In a servo motor's rotor, the middle 43 mm of the core is a bonded stack of these sheets, 258,000 of them a year. The stack sits on a 50 mm shaft with retaining compound and a 14 mm wide key whose top is 28.5 mm from the axis, midway between two poles. Round it are glued eight magnets, each spanning 38° with an inner radius of 44.5 mm, which need to be placed evenly and bring a third of 87.6 N m at peak; the rotor turns at up to 3,000 rpm and should be quick to accelerate.

The sheet carries the flux from magnet to magnet and should add little inertia. It is stamped from 0.5 mm electrical steel in a progressive die.

The rim is 89 mm across, to match the magnets. Between neighbouring magnets there is 7°, or 5.4 mm; a rib 5 mm wide and 0.8 mm high fills most of it and places them without a jig.

Eight rounded triangular windows take out about a tenth of the sheet. They lie on the poles' centre lines, where the flux divides to both sides, and point outward. Between the poles, where the flux crosses, the iron keeps its full depth, except at the keyway.

The bore is 50.08 mm, which leaves 0.04 mm all round for the compound. The keyway clears the key's top by 0.3 mm, so the key drives on its sides only.

CAD program (build123d, mm):

```python
"""Rotor lamination."""

from build123d import *

LAMINATION_T = 0.5
POLES = 8
CORE_D, CORE_SEAT_D, CORE_PLAY, CORE_RIB = 89, 50, 0.08, (5, 0.8)
CORE_KEY, CORE_KEYWAY_DEEP = (14, 9, 125), 5.5
CORE_WINDOW, CORE_WINDOW_CORNER = [(31.5, -6), (42, 0), (31.5, 6)], 1.5


def corners(x, y):
    return [(x, y), (-x, y), (-x, -y), (x, -y)]


def outline(points, z=0, radius=0):
    """A polygon at height z that faces up, with its corners rounded."""
    area = sum(a[0] * b[1] - b[0] * a[1] for a, b in zip(points, [*points[1:], points[0]]))
    with BuildSketch(Plane.XY.offset(z)) as sketch:
        Polygon(*(points if area > 0 else points[::-1]), align=None)
        if radius:
            fillet(sketch.vertices(), radius)
    return sketch.sketch


POLE_ANGLES = [360 / POLES * (k + 0.5) for k in range(POLES)]
CORE_KEYWAY = [(x, y + CORE_SEAT_D / 2 - CORE_KEYWAY_DEEP + CORE_KEY[1] / 2) for x, y in corners(CORE_KEY[0] / 2 + 0.02, CORE_KEY[1] / 2 + 0.3)]
skew = 0

with BuildPart() as sheet:
    with BuildSketch():
        Circle(CORE_D / 2)
        with PolarLocations(CORE_D / 2, POLES, skew):  # ribs that place the magnets
            Rectangle(2 * CORE_RIB[1], CORE_RIB[0])
        Circle((CORE_SEAT_D + CORE_PLAY) / 2, mode=Mode.SUBTRACT)
        add(outline(CORE_KEYWAY), mode=Mode.SUBTRACT)
        with PolarLocations(0, POLES, POLE_ANGLES[0] + skew):
            add(outline(CORE_WINDOW, 0, CORE_WINDOW_CORNER), mode=Mode.SUBTRACT)
    extrude(amount=LAMINATION_T)

result = sheet.part
```
